Design the cover for the rear end of a tubular electric actuator. It keeps spray off the wiring and houses a connector board beside the tube. 20,000 a year.

Datum: the actuator's axis and the rear cap's outer face, forwards positive.

- A 45 mm tube starts at 20 mm and leaves through the front; seal on it with a 44.5 x 2 O-ring. Your cover slides on over the tube's front end, where a cap tapers up to the full 45 mm.
- The rear cap is 64.6 mm across at its rim, which ends at 15.8 mm. Its gasket needs a flat face at 16.2 mm. Four 2.9 mm thread-forming screws, at 27.3 mm radius and 45° to the vertical, reach to 28.5 mm.
- Wires leave the tube at 35 mm, on the cable side.
- The board is 35.1 x 22 x 1.6 mm, set lengthwise, centred 62 mm out and 1.5 mm below the axis. It goes in from the front, and a separate cover with the socket will be shaped to your opening.
- Room: 35 mm radius up to 61 mm forwards. On the cable side, a flat gap from 10 mm above to 15 mm below the axis, 100 mm out.
- It carries no thrust.

The job is a sealed shell with a flat side room, unloaded, so I mould it in PA6-GF30.

- **Drum.** It tapers from 64.6 to 62 mm outside, with walls of 3 mm falling to about 2.6, so the core draws out to the rear.
- **Tube seal.** A 48.2 mm seat just behind the front wall leaves 1.6 mm for the 2 mm cord, a 20% squeeze. The seat is a straight bore, 3 mm long, with no lead-in. So the ring, 48.5 mm outside, is pressed into it by hand first, and the tube's tapered front cap then opens the ring as the housing slides on.
- **Wedge.** It is 22 mm thick at the drum and 7.5 mm at its tip, 89 mm out, so it stays in the gap. It runs back beside the cap to 1.5 mm, because the board needs a pocket 35.5 mm long.
- **Pocket.** It opens to the front for the board and into the drum for the wires. A 2.5 mm high frame on its floor holds the board's rear end, and a ledge at 41 mm takes the cover.
- **Screws.** Four bosses have tapered holes, 2.54 to 2.06 mm, for the thread-forming screws. The bosses' outer corners are rounded to 1.5 mm, because sharp ones would break through the drum's outside by up to 0.14 mm, just behind the front wall. Rounded, they stay 0.08 mm beneath it.

The part in FreeCAD (millimetres):

```python
"""Housing."""

import math

import FreeCAD as App
import Part
from FreeCAD import Vector

DRAFT = 0.6
TUBE_CORD = 2
SQUEEZED = 0.8
TUBE_D = 45
TUBE_R = TUBE_D / 2
CAP_L = 15.8
WALL = 3
SEAM = 0.4
DRUM_D = 64.6
DRUM_END_D = 62
DRUM_END_X = 45.5
DRUM_X = CAP_L + SEAM
BOLT_R = 27.3
BOLT_TURN = 45
BOSS_D = 7.6
WEDGE_ROOT, WEDGE_TIP, WEDGE_WALL = 31, 89, 2.3
WEDGE_TOP, WEDGE_BOTTOM, WEDGE_REAR, WEDGE_FRONT = (9, 3.2), (-13, -4.3), (1.5, 3.5), (DRUM_END_X, 43.5)  # at root and tip
POCKET_X = 5.5
POCKET_ROOT = 25.5
COVER_X = 41
BOARD_W = 22
BOARD_T = 1.6
BOARD_AT = (-62, -1.5)

Z = Vector(0, 0, 1)


def cone(r0, z0, r1, z1, turn=0):
    """A cone about the z axis, with its seam line at the angle turn."""
    return Part.makeCone(r0, r1, z1 - z0, Vector(0, 0, z0)).rotated(Vector(), Z, turn)


def wedge_at(sizes, reach):
    return sizes[0] + (sizes[1] - sizes[0]) * (reach - WEDGE_ROOT) / (WEDGE_TIP - WEDGE_ROOT)


def wedge_section(inset=0.0, root=POCKET_ROOT):
    """Corners as (x, y, radius), counterclockwise."""
    tip = WEDGE_TIP - inset
    radius = max(1.8 - inset, 0.6)
    points = [(-r, wedge_at(WEDGE_TOP, r) - inset, f) for r, f in ((root, 0), (tip, radius))]
    points += [(-r, wedge_at(WEDGE_BOTTOM, r) + inset, f) for r, f in ((tip, radius), (root, 0))]
    return points


def rounds(section, z, inset=0.0):
    """Centre, start, middle and end of each corner's arc, with all sides moved in by inset."""
    corners = [Vector(x, y, z) for x, y, _ in section]
    arcs = []
    for i, (_, _, radius) in enumerate(section):
        back = (corners[i - 1] - corners[i]).normalize()
        ahead = (corners[(i + 1) % len(corners)] - corners[i]).normalize()
        inwards = back + ahead
        radius = radius - inset if radius else 0
        centre = corners[i] + inwards * ((inset + radius) / back.cross(ahead).Length)
        start = centre + Vector(-back.y, back.x, 0) * radius
        middle = centre - inwards * (radius / inwards.Length)
        end = centre + Vector(ahead.y, -ahead.x, 0) * radius
        arcs.append((centre, start, middle, end))
    return arcs


def drafted(section, start, end):
    """A section extruded along z, narrowing from start to end."""
    narrowing = abs(end - start) * math.tan(math.radians(DRAFT))
    rims = rounds(section, start), rounds(section, end, narrowing)
    count = len(section)
    faces = []
    for rim in rims:
        edges = []
        for i, (_, a, middle, b) in enumerate(rim):
            if section[i][2]:
                edges.append(Part.Arc(a, middle, b).toShape())
            edges.append(Part.LineSegment(b, rim[(i + 1) % count][1]).toShape())
        faces.append(Part.Face(Part.Wire(edges)))
    for i in range(count):
        centre, a0, _, b0 = rims[0][i]
        _, a1, _, b1 = rims[1][i]
        if section[i][2]:
            angle = math.degrees((a0 - centre).getAngle(b0 - centre))
            faces.append(Part.LineSegment(a0, a1).toShape().revolve(centre, Z, angle))
        next0, next1 = rims[0][(i + 1) % count][1], rims[1][(i + 1) % count][1]
        faces.append(Part.Face(Part.makePolygon([b0, next0, next1, b1, b0])))
    return Part.Solid(Part.Shell(faces))


def board_holder():
    """A low frame that takes one end of the connector board."""
    x, y = BOARD_AT
    outer, inner = [
        Part.makeBox(
            BOARD_W + extra,
            BOARD_T + extra,
            2.5,
            Vector(x - (BOARD_W + extra) / 2, y - (BOARD_T + extra) / 2, POCKET_X),
        )
        for extra in (2.3, 0.3)
    ]
    return outer.cut(inner)


def wedge_pocket():
    """The room in the wedge: open to the drum, with a ledge for the cover."""
    return (
        drafted(wedge_section(WEDGE_WALL - 0.25), COVER_X, POCKET_X)
        .fuse(drafted(wedge_section(1.3), DRUM_END_X + 1, COVER_X))
        .cut(cone(DRUM_D / 2 + 3.1, 0, DRUM_D / 2 + 2.8, DRUM_X + WALL))
    )


def drum_room():
    return cone(DRUM_D / 2 - WALL, DRUM_X, DRUM_END_D / 2 - 2.5, DRUM_END_X - WALL, BOLT_TURN)


def at_bolts(body):
    """Four copies of a body, one at each bolt."""
    body = body.translated(Vector(BOLT_R, 0, 0))
    return [body.rotated(Vector(), Z, BOLT_TURN + 90 * i) for i in range(4)]


floor, seal_r = DRUM_END_X - WALL, TUBE_R + TUBE_CORD * SQUEEZED

# wedge, between its sloping rear and front
wedge_side = [(-r, wedge_at(WEDGE_REAR, r)) for r in (0, 100)] + [(-r, wedge_at(WEDGE_FRONT, r)) for r in (100, 0)]
side_wire = Part.makePolygon([Vector(x, -30, z) for x, z in wedge_side + wedge_side[:1]])
housing = (
    drafted(wedge_section(root=24), DRUM_X, 0)
    .fuse(drafted(wedge_section(root=24), DRUM_X, DRUM_END_X + 1))
    .common(Part.Face(side_wire).extrude(Vector(0, 60, 0)))
)
rear = min(housing.Faces, key=lambda face: face.CenterOfMass.z)
rear_edges = sorted(rear.Edges, key=lambda edge: edge.CenterOfMass.x)[:-1]  # all but the one at the root
housing = housing.makeFillet(1, rear_edges)
housing = housing.cut(cone(DRUM_D / 2 + 0.6, 0, DRUM_D / 2 + 0.3, DRUM_X))

drum = cone(DRUM_D / 2, DRUM_X, DRUM_END_D / 2, DRUM_END_X, 180)  # seam within the wedge
drum = drum.makeFillet(1, [max(drum.Edges, key=lambda edge: edge.CenterOfMass.z)])
housing = housing.fuse(drum).cut(drum_room()).cut(wedge_pocket()).fuse(board_holder())

boss_x, boss_outer = (BOSS_D - 0.4) / 2, (BOSS_D + 2) / 2
boss_inner = boss_outer - 2 * boss_x / math.tan(math.radians(80))
boss = [
    (boss_x, -boss_outer, 1.5),  # keeps the outer corners beneath the drum's outside
    (boss_x, boss_outer, 1.5),
    (-boss_x, boss_inner, 3),
    (-boss_x, -boss_inner, 3),
]
housing = housing.fuse(at_bolts(drafted(boss, floor, DRUM_X)))

housing = housing.fuse(cone(POCKET_ROOT - 0.2, floor - 3, POCKET_ROOT - 0.1, floor, BOLT_TURN))  # seat of the tube's O-ring
housing = housing.cut(cone(seal_r + 0.25, DRUM_X, seal_r, floor - 3))
housing = housing.cut(Part.makeCylinder(seal_r, 3, Vector(0, 0, floor - 3)))
housing = housing.cut(Part.makeCylinder(TUBE_R + 0.25, DRUM_END_X - floor, Vector(0, 0, floor)))
housing = housing.cut(at_bolts(cone(1.27, DRUM_X, 1.03, floor - 1)))

result = housing.removeSplitter()
Part.show(result)
```
